On the right of a welding robot's turret is a box where cables turn toward the arm. It needs a removable cover, through which the welding cable leaves. Positions are (forward, up) in mm from the robot's vertical axis and the floor.

- Mouth of the box: a flat frame 14 mm wide, from (−168, 186) to (52, 292), its upper front corner cut from (52, 244) to (−2, 292).
- M5 threads in the frame: (−135, 193), (−30, 193), (43, 205), (−13, 285), (−90, 285), (−160, 272).
- Cable gland at (−132, 256): M32 thread, 12 mm long, with a 4 mm lock nut. The 16 mm cable tugs at it as the arm moves.
- Port at (−26, 258), closed by a blind grommet that fits a 14 mm hole in 2 mm sheet.
- Spatter and splashes outside; the box drains, so no seal is needed.
- 1,200 a year.

This is a guard that must also hold a cable gland. A flat laser-cut sheet does both, and at this volume a pressing tool would buy nothing that a flat plate needs.

I choose 2 mm mild steel. The free span between the frame's long sides is only 78 mm, so the plate is stiff enough for the tug of the cable. The gland's 12 mm thread passes the sheet and its 4 mm nut with 6 mm to spare. Powder coat stands up to the shop.

The outline follows the outer edge of the frame, with rounded corners, so that no edge catches a sleeve or cable. Six 5.5 mm holes take the M5 screws, and a 32.5 mm hole the gland. There is one more opening, a 14 mm port, which the blind grommet closes. The plate has no vent: even a 4 mm hole would stand open to spatter, which can burn the cables behind it, and the box already breathes through its drain.

CAD program (build123d, mm):

```python
"""Side plate."""

import math
from collections import namedtuple
from build123d import *

Land = namedtuple("Land", "side level outline height", defaults=(7,))
Holes = namedtuple("Holes", "side level spots d depth kind sink fine", defaults=("clear", None, None))  # sink: (diameter, depth) of a counterbore; fine: a fine pitch
ADD = Mode.ADD
CUT = Mode.SUBTRACT
ORIGIN = (0, 0)
PITCH = {3: 0.5, 4: 0.7, 5: 0.8, 6: 1, 8: 1.25, 10: 1.5, 12: 1.75, 14: 2, 16: 2}
CLEAR = {3: 3.4, 4: 4.5, 5: 5.5, 6: 6.6, 8: 9, 10: 11, 14: 15}
GASKET_FREE, GASKET = 1.5, 1.2  # a flat rubber gasket as cut, and as squeezed


def polar(radius, angle, about=ORIGIN):
    return about[0] + radius * math.cos(math.radians(angle)), about[1] + radius * math.sin(math.radians(angle))


def bolt_circle(diameter, count, first=0, about=ORIGIN):
    return [polar(diameter / 2, first + 360 * k / count, about) for k in range(count)]


def grid(us, vs):
    return [(u, v) for u in us for v in vs]


def point(side, level, at=ORIGIN):
    u, v = at
    return Vector({"X": (level, u, v), "Y": (u, level, v), "Z": (u, v, level)}[side[-1]])


def sense(side):
    return -1 if side[0] == "-" else 1


def way(side):
    return point(side, sense(side))


def plane(side, level):
    """The plane at that level whose own x and y are the two numbers of a place."""
    along, across = point(side, 0, (1, 0)), point(side, 0, (0, 1))
    return Plane(point(side, level), x_dir=along, z_dir=along.cross(across))


def circle(diameter, at=ORIGIN):
    return [(*at, diameter / 2)]


def rounded(*corners):
    """The outline of a polygon whose corners (u, v, radius) are rounded."""
    circles = []
    for before, (u, v, radius), after in zip(corners[-1:] + corners[:-1], corners, corners[1:] + corners[:1]):
        a, b = (Vector(p[0] - u, p[1] - v).normalized() for p in (before, after))
        centre = Vector(u, v) + (a + b).normalized() * radius / math.sin(math.radians(a.get_angle(b)) / 2)
        circles.append((centre.X, centre.Y, math.copysign(radius, b.cross(a).Z)))
    return circles


def oblong(u0, u1, v0, v1, radius):
    return rounded((u0, v0, radius), (u1, v0, radius), (u1, v1, radius), (u0, v1, radius))


def bends(outline):
    """For each circle of an outline: where the string meets it, the middle of its arc, and where it leaves."""
    pairs = zip(outline, outline[1:] + outline[:1])
    normals = [math.degrees(math.atan2(b[1] - a[1], b[0] - a[0]) - math.acos((a[2] - b[2]) / math.dist(a[:2], b[:2]))) for a, b in pairs]
    arcs = []
    for (u, v, r), first, last in zip(outline, normals[-1:] + normals[:-1], normals):
        sweep = (last - first) % 360 - 360 * (r < 0)
        arcs.append([polar(r, first + sweep * share, (u, v)) for share in (0, 0.5, 1)])
    return arcs


def sketch(outline):
    if len(outline) == 1:
        return Face(Wire.make_circle(outline[0][2], Plane(outline[0][:2])))
    arcs = bends(outline)
    return Face(Wire([edge for arc, onward in zip(arcs, arcs[1:] + arcs[:1]) for edge in (Edge.make_three_point_arc(*arc), Edge.make_line(arc[2], onward[0]))]))


def prism(axis, outline, start, end, mode=ADD, draft=0):
    """Extrudes an outline from one level to another; with draft it narrows on the way."""
    face = plane(axis, start) * sketch(outline)
    onward = point(axis, end - start)
    return extrude(face if face.normal_at().dot(onward) > 0 else -face, onward.length, taper=draft, mode=mode)


def chamfered(profile):
    """The corners (diameter, level) of a turned section; a third number breaks that corner by so much."""
    corners = []
    for before, here, after in zip(profile[-1:] + profile[:-1], profile, profile[1:] + profile[:1]):
        if len(here) == 2:
            corners.append(here)
            continue
        for other in (before, after):
            share = here[2] / math.hypot((other[0] - here[0]) / 2, other[1] - here[1])
            corners.append((here[0] + share * (other[0] - here[0]), here[1] + share * (other[1] - here[1])))
    return corners


def turned(side, profile, at=ORIGIN, mode=ADD):
    """Revolves a section of corners (diameter, level) about an axis."""
    section = Face(Wire.make_polygon([point(side, level, (at[0], at[1] - d / 2)) for d, level in chamfered(profile)]))
    return revolve(section, Axis(point(side, 0, at), way(side)), mode=mode)


def pitch_of(holes):
    return holes.fine or PITCH.get(holes.d, 0)


def tap_drill(holes):
    """Diameter and depth of the core hole of a blind thread."""
    return round(holes.d - pitch_of(holes), 2), holes.depth + math.ceil(2.5 * pitch_of(holes))


def drill(*patterns, frame=Location()):
    for holes in patterns:
        steps = ([holes.sink] if holes.sink else []) + [(holes.d, holes.depth)] + ([tap_drill(holes)] if holes.kind == "tap" else [(holes.d - 0.2, holes.depth + 1)] * (holes.kind == "ream"))
        section, top = [(0, 0)], 0
        for d, depth in steps:
            section += [(d, top), (d, depth)]
            top = depth
        if holes.kind == "countersunk":
            section = [(0, 0), (holes.sink[0], 0), (holes.d, holes.sink[1]), (holes.d, top)]
        section = [(d, holes.level - sense(holes.side) * depth) for d, depth in section + [(0, top)]]
        add([frame * turned(holes.side, section, at, Mode.PRIVATE) for at in holes.spots], mode=CUT)


FOOT_REAR = -283
FLOOR_BOSS, FLOOR_SCREWS = 8, grid((-47, 47), (9,))  # on bosses in the rear box, so that the connector plate presses its gasket all along the floor
BACK_TAPS = Holes("-X", FOOT_REAR, grid((-142, 142), (14, 120)) + [(0, 121)] + FLOOR_SCREWS, 5, 10, "tap")
BOWL_RIM = 295
SIDE_Y = -195
POST_Y = 186
SIDE_OUTLINE = rounded((-168, 186, 30), (52, 186, 32), (52, 244, 45), (-2, 292, 45), (-168, 292, 8))
POST_XS = (-62, 18)
LID_TAPS = Holes("+Z", BOWL_RIM, [polar(170, angle) for angle in (114, 147, 180, 208)] + [(-156, -184), (-62, -184)], 5, 10, "tap")
SIDE_TAPS = Holes("-Y", SIDE_Y, [(-135, 193), (-30, 193), (43, 205), (-13, 285), (-90, 285), (-160, 272)], 5, 10, "tap")
POST_TAPS = Holes("+Y", POST_Y, grid(POST_XS, (208, 268)), 8, 14, "tap")
BARREL_REAR = 85
CABLE_COVER_Y = -82
GLAND_3_Y = 42
MOTOR_4_AT, POD_FRONT = (124, 0), 140
GLAND_3_AT = (112, -122)
SIDE_WINDOW = oblong(94, 160, -44, 44, 14)
SIDE_CORNERS = [(176, -68, 40), (226, -30, 36), (226, 52, 36), (150, 84, 60)]  # the front of the cable cover and of its seat
CABLE_COVER_TAPS = Holes("-Y", CABLE_COVER_Y, [(116, -52), (160, -56), (212, -4), (212, 30), (132, 72)], 5, 10, "tap")
GLAND_3_TAPS = Holes("+Y", GLAND_3_Y, bolt_circle(50, 3, 45, GLAND_3_AT), 4, 8, "tap")
PLATE_4_TAPS = Holes("+X", POD_FRONT, grid((MOTOR_4_AT[0] - 13, MOTOR_4_AT[0] + 13), (-41, 41)), 5, 10, "tap")
ROOT_X = 261
ROOT_WALL_X = 279
PLATE_SCREW_X = 31
PLATE_OUTLINE = [(-PLATE_SCREW_X, 0, 7), (-16, -16, 5.5), (16, -16, 5.5), (PLATE_SCREW_X, 0, 7), (16, 16, 5.5), (-16, 16, 5.5)]
ROOT_HOLES = Holes("-X", ROOT_X + 3, bolt_circle(68, 8, 22.5), CLEAR[6], 17)
TUBE_COLLAR_D = 56
TUBE_COLLAR_X = ROOT_WALL_X + 0.1
TUBE_FLAT = Land("-Z", -26.6, [(TUBE_COLLAR_X + 1.5, y, 5) for y in (-12, 12)], 2)
Sheet = namedtuple("Sheet", "axis level thickness outline windows taps", defaults=((),))


def circles(diameter, spots):
    return [circle(diameter, at) for at in spots]


def slots(width, spots, travel=3):
    return [[(u - travel / 2, v, width / 2), (u + travel / 2, v, width / 2)] for u, v in spots]


PANEL_THICK, LID_THICK, PANEL_IN = 4, 3, FOOT_REAR - GASKET
PANEL_X = PANEL_IN - PANEL_THICK
CONNECTOR_SPOTS, WELD_SOCKET_AT, GAS_SPOTS, BATTERY_AT, BOARD_AT = [(-52, 90), (52, 90)], (0, 36), [(-42, 30), (42, 30)], (-96, 40), (97, 39)
CONNECTOR_TAPS = Holes("-X", PANEL_X, [(y + u, z + v) for y, z in CONNECTOR_SPOTS for u, v in grid((-41.5, 41.5), (-16, 16))], 4, PANEL_THICK, "through tap")  # Han 10 B
BATTERY_TAPS = Holes("+X", PANEL_IN, grid((BATTERY_AT[0] - 24, BATTERY_AT[0] + 24), BATTERY_AT[1:]), 3, PANEL_THICK, "through tap")
BOARD_HOLES = grid((-26, 26), (-18, 18))
POST_SPOTS = [(BOARD_AT[0] + u, BOARD_AT[1] + v) for u, v in BOARD_HOLES]
BOARD_TAPS = Holes("+X", PANEL_IN, POST_SPOTS, 3, PANEL_THICK, "through tap")
EARTH_TAP = Holes("-X", PANEL_X, [(-120, 90)], 6, PANEL_THICK, "through tap")
PANEL_OUTLINE, GASKET_SILL = oblong(-149, 149, 2, 131, 5), 9
GASKET_TABS = [corner for y, z in FLOOR_SCREWS for corner in ((y - FLOOR_BOSS, GASKET_SILL, 2), (y - FLOOR_BOSS, z + FLOOR_BOSS, 5), (y + FLOOR_BOSS, z + FLOOR_BOSS, 5), (y + FLOOR_BOSS, GASKET_SILL, 2))]
SIDE_GLAND_AT = (-132, 256)
SIDE_PORT_AT = (-26, 258)
SPOOL_AT = (-220, 360)
GUIDE_AT = (-404, 402)
LID_OUTLINE = rounded((-170, -194, 8), (-48, -194, 6), (-48, 172, 6), (-130, 146, 110), (-182, 50, 150), (-182, -60, 150))
ROOT_RING_THICK = 3
SHEETS = {
    "connector plate": Sheet("X", PANEL_X, PANEL_THICK, PANEL_OUTLINE, circles(5.5, BACK_TAPS.spots) + [oblong(y - 35, y + 35, z - 17.5, z + 17.5, 2) for y, z in CONNECTOR_SPOTS] + circles(20.5, [WELD_SOCKET_AT]) + circles(12.5, GAS_SPOTS), (CONNECTOR_TAPS, BATTERY_TAPS, BOARD_TAPS, EARTH_TAP)),
    "connector gasket": Sheet("X", 0, GASKET_FREE, PANEL_OUTLINE, circles(5.5, BACK_TAPS.spots) + [rounded((-134, GASKET_SILL, 5), *GASKET_TABS, (134, GASKET_SILL, 5), (134, 125, 5), (12, 125, 3), (12, 111, 6), (-12, 111, 6), (-12, 125, 3), (-134, 125, 5))]),
    "turret lid": Sheet("Z", BOWL_RIM, LID_THICK, LID_OUTLINE, circles(5.5, LID_TAPS.spots)),
    "side plate": Sheet("Y", SIDE_Y - 2, 2, SIDE_OUTLINE, circles(5.5, SIDE_TAPS.spots) + circles(32.5, [SIDE_GLAND_AT]) + circles(14, [SIDE_PORT_AT])),
    "cable cover gasket": Sheet("Y", 0, GASKET_FREE, rounded((BARREL_REAR, -68, 3), *SIDE_CORNERS, (BARREL_REAR, 84, 3)), circles(5.5, CABLE_COVER_TAPS.spots) + [SIDE_WINDOW]),
    "root ring": Sheet("X", ROOT_WALL_X, ROOT_RING_THICK, circle(79), circles(CLEAR[6], ROOT_HOLES.spots) + [[(0, 0, TUBE_COLLAR_D / 2 + 0.25), *[(y, TUBE_FLAT.level + 0.8, 1) for y in (-9.2, 9.2)]]]),
    "gland plate": Sheet("Y", GLAND_3_Y, 2, circle(60, GLAND_3_AT), circles(4.5, GLAND_3_TAPS.spots) + circles(30, [GLAND_3_AT])),
    "spool bracket": Sheet("Y", POST_Y, 8, [(POST_XS[0], 192, 16), (POST_XS[1], 192, 16), (POST_XS[1], 268, 16), (*SPOOL_AT, 38), (*GUIDE_AT, 14), (-330, 100, -236)], circles(9, [*POST_TAPS.spots, GUIDE_AT]) + circles(11, [SPOOL_AT]) + circles(30, [(-112, 300)])),
    "motor 4 plate": Sheet("X", 0, 5, oblong(-33, 33, -48, 48, 8), circles(50.3, [ORIGIN]) + slots(5.5, [(y - MOTOR_4_AT[0], z) for y, z in PLATE_4_TAPS.spots]), (Holes("+X", 5, bolt_circle(70, 4, 45), 5, 5, "through tap"),)),
    "wrist motor plate": Sheet("Z", -4, 4, PLATE_OUTLINE, circles(30.3, [ORIGIN]) + slots(4.5, grid((-PLATE_SCREW_X, PLATE_SCREW_X), (0,)), 2.5), (Holes("+Z", 0, bolt_circle(46, 4, 45), 4, 4, "through tap"),)),
}
name = "side plate"

axis, level, thickness, outline, windows, taps = SHEETS[name]
with BuildPart() as piece:
    prism(axis, outline, level, level + thickness)
    add([prism(axis, window, level, level + thickness, Mode.PRIVATE) for window in windows], mode=CUT)
    drill(*taps)

result = piece.part
```
